Where a robot's fabric jacket ends at the wrist, we need a ring that holds its hem, a shaft seal and six lines.

Measure forward from the front face of the J6 reducer's flange. The flange is 133 mm across and carries eight M5 cap heads, 8.5 wide and 5 high, on a 123 mm circle, the first at 22.5°. Angles are counted anticlockwise, seen from the front, from the tool flange's mark with J6 at zero. In front of it the reducer's body is 108 mm. A seal of 115 x 130 x 12, whose rubber back is 130.2 mm across, must sit at 25 to 37 mm. The turning tool flange starts at 38 mm; its skirt runs in the seal and reaches back to 25.5 mm.

The hem, 157.4 mm inside and 17.8 wide, starts at 7 mm and is clamped by a band. Six rubber elbows, 11.2 mm thick, come in from behind at 7 mm, on a radius of 73.5 mm, every 12° from 87° to 147°, and bend outward 15 mm further on.

Jacket and lines tug at the ring. Wash water warms it to 60 °C. It shows the zero of J6. 20 a year.

Heat decides this part. Acetal suits the wash and turns well from tube, but between 20 and 60 °C a 108 mm bore grows by about 0.4 mm, and set screws alone would let go.

So a collar, 7 mm deep, stands on the reducer's flange, with eight notches, 9.5 mm wide, round the screw heads. They are open to the rim, so the ring can grow and still not turn. Two M5 set screws, 20 long, keep it from sliding off. Flat points on a smooth body don't hold when it is warm: at 60 °C they lift about 0.2 mm (54 mm x 40 K x 0.0001), and the ring can creep 0.5 mm forward, on to the turning skirt. So the screws have dog points, 3.5 mm across, and we ask the J6 reducer's maker for two flat-bottomed dimples in its body, at 0° and 180°, 16 mm in front of the flange: 3.8 mm across, and 1 mm deep and no more, as its wall there is 3 mm. Until the body has them, the ring must not be fitted. Warm, the points still reach 0.8 mm into them, and the ring can creep 0.3 mm at most. Cone points would ride up their dimples' flanks as they lift. The seal's seat is bored to 129.5 mm, tight enough to grip when warm.

The hem sits on a 158 mm diameter, with a lip 0.5 mm higher in front so that the hem can't creep forward; against the jacket's pull to the rear only the band holds it. Six milled notches, 11 mm wide, open outward: the elbows are pressed in from the side and the band squeezes them. 3.25 mm of wall stays between notches and seal. A 2 mm mark on the front face shows zero.

CAD program (CadQuery, mm):

```python
"""Wrist ring. z runs forward from the wrist's centre; the front face of the J6 reducer's flange is at z = 121."""

import cadquery as cq

WRIST = 175

CAP_HEADS = {3: 5.5, 4: 7, 5: 8.5, 6: 10, 8: 13, 10: 16, 12: 18, 16: 24, 20: 30}
LEAD_IN = 0.5
WRIST_REDUCER = dict(outer=133, pilot=108, flange=14, height=52, case_circle=123, case_count=8, case_m=5)
ZERO_MARK = 2  # width of the two marks that face each other when an axis is at zero
BOOT_D = 11
FLANGE_T = 16
J6_SEAT_X = WRIST - FLANGE_T - WRIST_REDUCER["height"]
WRIST_RING_X, WRIST_RING_SEAT_R, WRIST_RING_R, WRIST_RING_SCREW = (128, 146, 158), 79, 79.5, 137  # the hem stretches 1 % over the lip
WRIST_COLLAR_X, WRIST_COLLAR_NOTCH = J6_SEAT_X + WRIST_REDUCER["flange"], CAP_HEADS[WRIST_REDUCER["case_m"]] + 1
WRIST_WAYS, WRIST_WAY_R = range(87, 148, 12), WRIST_RING_SEAT_R - BOOT_D / 2  # notches for the lines' boots, which the hem's band squeezes
FLANGE_SEAL = dict(outer=130, width=12)
FLANGE_SEAL_SEAT = FLANGE_SEAL["outer"] - 0.5  # tighter than in steel, as acetal grows with the heat


def collar_notches(depth):
    """Open to the collar's rim, so that the ring can grow and shrink along them."""
    circle, count = WRIST_REDUCER["case_circle"], WRIST_REDUCER["case_count"]
    length = (WRIST_REDUCER["outer"] - circle) / 2
    return (
        cq.Workplane("XY", origin=(0, 0, WRIST_COLLAR_X))
        .polarArray((circle + length) / 2, 180 / count, 360, count)
        .slot2D(length + WRIST_COLLAR_NOTCH, WRIST_COLLAR_NOTCH)
        .extrude(depth)
    )


x0, x1, x2 = WRIST_RING_X
inside, collar = WRIST_REDUCER["pilot"] / 2 + 0.1, WRIST_REDUCER["outer"] / 2
seal, seal_x = FLANGE_SEAL_SEAT / 2, x2 - FLANGE_SEAL["width"]

ring = (
    cq.Workplane("XZ")
    .polyline([
        (inside, WRIST_COLLAR_X + LEAD_IN), (inside + LEAD_IN, WRIST_COLLAR_X), (collar, WRIST_COLLAR_X), (collar, x0),
        (WRIST_RING_SEAT_R, x0), (WRIST_RING_SEAT_R, x1), (WRIST_RING_R, x1), (WRIST_RING_R, x2 - 1), (WRIST_RING_R - 1, x2),
        (seal + LEAD_IN, x2), (seal, x2 - LEAD_IN), (seal, seal_x), (inside, seal_x),
    ])
    .close()
    .revolve(360, (0, 0, 0), (0, 1, 0))
)

boot_ways = (
    cq.Workplane("XY", origin=(0, 0, x0))
    .polarArray(WRIST_WAY_R + 10, WRIST_WAYS.start, WRIST_WAYS.step, len(WRIST_WAYS), fill=False)
    .slot2D(20 + BOOT_D, BOOT_D)
    .extrude(x2 - x0)
)

# M5 set screws, whose dog points need dimples in the reducer's body
set_screws = cq.Workplane("YZ", origin=(0, 0, WRIST_RING_SCREW)).circle(5 / 2).extrude(WRIST_RING_R, both=True)

zero_mark = (
    cq.Workplane("XY", origin=(0, 0, x2))
    .center(FLANGE_SEAL["outer"] / 2 + 7, 0)
    .circle(ZERO_MARK / 2)
    .extrude(-2)
)

result = ring.cut(collar_notches(x0 - WRIST_COLLAR_X)).cut(boot_ways).cut(set_screws).cut(zero_mark)
```
